A small round sensor board must be held above a turning code disc at the rear of a servo motor. Heights count from the machined face that this part stands on.

- That face has a 16 mm hole on the axis and two M2.5 threads, 11.5 mm to each side.
- A 10.5 mm shaft turns through the middle. On it a 17 mm hub begins at 5 mm, and a 26 mm disc lies from 14.35 to 15.35 mm.
- Board: underside at 18 mm, 1.6 mm thick, three holes for M2 x 6 screws on a 16.4 mm radius at 30, 150 and 270 degrees.
- A cover leaves a round room of 20 mm radius.
- The sensor may be off-centre by 0.4 mm in all, with no adjustment.
- Up to 90 °C; 20,000 a year.

Three posts on a plate are quick to die cast and slow to machine, so I cast it in A380 and only drill and tap the posts.

A 15.8 mm spigot centres it in the 16 mm hole within 0.1 mm, a quarter of what the sensor allows. The 12.5 mm bore clears the shaft by 1 mm. The plate is 2.5 mm thick: an M2.5 pan head, 2.1 mm high, then ends at 4.6 mm, just short of the level where the turning hub begins.

The posts are 4.6 mm across at the top and thicken downward with 1.5° of draft. Beside the disc they still leave about 1 mm. Each has 5.5 mm of M2 thread for the 4.4 mm of screw that passes the board. The plate is 39 mm across, inside the cover, with a small flat for the gate so that its stub doesn't stand out.

The model, in build123d:

```python
"""Encoder base."""

import math
from build123d import *

DRAFT_OUT, DRAFT_IN = 1.5, 3
PITCH = {2: 0.4, 2.5: 0.45, 3: 0.5, 4: 0.7, 5: 0.8}
CLEAR = {2: 2.2, 2.5: 2.9, 3: 3.4, 4: 4.5}
REAR_HOLE_D = 16
BASE_D, BASE_T, BASE_HOLE_D, BASE_SPIGOT_L, BASE_PLAY = 39, 2.5, 12.5, 1.5, 0.2
BASE_GATE_X = BASE_D / 2 - 0.3
BASE_SCREW_R, POST_R, POST_D, POST_TOP, POST_THREAD = 11.5, 16.4, 4.6, 18, 5.5
UP = (Align.CENTER, Align.CENTER, Align.MIN)
DOWN = (Align.CENTER, Align.CENTER, Align.MAX)


def polar(radius, angle):
    return radius * math.cos(math.radians(angle)), radius * math.sin(math.radians(angle))


def lean(height, angle):
    return height * math.tan(math.radians(angle))


def drill_depth(size, thread):
    """A blind hole is drilled three pitches deeper than it is tapped."""
    return thread + 3 * PITCH[size]


BASE_SCREWS = [(side * BASE_SCREW_R, 0) for side in (-1, 1)]
POSTS = [polar(POST_R, 30 + 120 * k) for k in range(3)]


def rounded_polygon(corners, plane=Plane.XY):
    """A face from corners (u, v) or (u, v, radius)."""
    with BuildSketch(plane) as face:
        with BuildLine():
            Polyline([corner[:2] for corner in corners], close=True)
        make_face()
        for radius in sorted({corner[2] for corner in corners if len(corner) > 2}):
            spots = [corner[:2] for corner in corners if corner[2:] == (radius,)]
            fillet([v for v in face.vertices() if any(math.dist((v.X, v.Y), spot) < 1e-6 for spot in spots)], radius)
    return face.sketch


def half_section(corners):
    """A face of (radius, z) corners, to be revolved about z."""
    return rounded_polygon(corners, Plane.XZ)


def base_casting():
    """The encoder base as it leaves the die, parted at its seating face."""
    r, spigot_r, hole_r = BASE_D / 2, (REAR_HOLE_D - BASE_PLAY) / 2, BASE_HOLE_D / 2
    with BuildPart() as casting:
        revolve(half_section([
            (hole_r, 0), (hole_r + lean(BASE_SPIGOT_L, DRAFT_IN), -BASE_SPIGOT_L), (spigot_r - 0.3, -BASE_SPIGOT_L), (spigot_r, 0.3 - BASE_SPIGOT_L),
            (spigot_r, 0), (r, 0), (r - lean(BASE_T, DRAFT_IN), BASE_T), (hole_r + lean(BASE_T, DRAFT_IN), BASE_T),
        ]), Axis.Z)
        with Locations([(x, y, BASE_T) for x, y in POSTS]):
            Cone(POST_D / 2 + lean(POST_TOP - BASE_T, DRAFT_OUT), POST_D / 2, POST_TOP - BASE_T, align=UP)
        with Locations((BASE_GATE_X, 0)):  # flat for the gate
            Box(1, BASE_D, BASE_T, align=(Align.MIN, Align.CENTER, Align.MIN), mode=Mode.SUBTRACT)
        with Locations(BASE_SCREWS):
            Cone(CLEAR[2.5] / 2, CLEAR[2.5] / 2 + lean(BASE_T, DRAFT_IN), BASE_T, align=UP, mode=Mode.SUBTRACT)
    return casting.part


with BuildPart() as base:
    add(base_casting())
    with Locations([(x, y, POST_TOP) for x, y in POSTS]):
        Cylinder(2 / 2, POST_THREAD, align=DOWN, mode=Mode.SUBTRACT)
        Cylinder((2 - PITCH[2]) / 2, drill_depth(2, POST_THREAD), align=DOWN, mode=Mode.SUBTRACT)

result = base.part
```
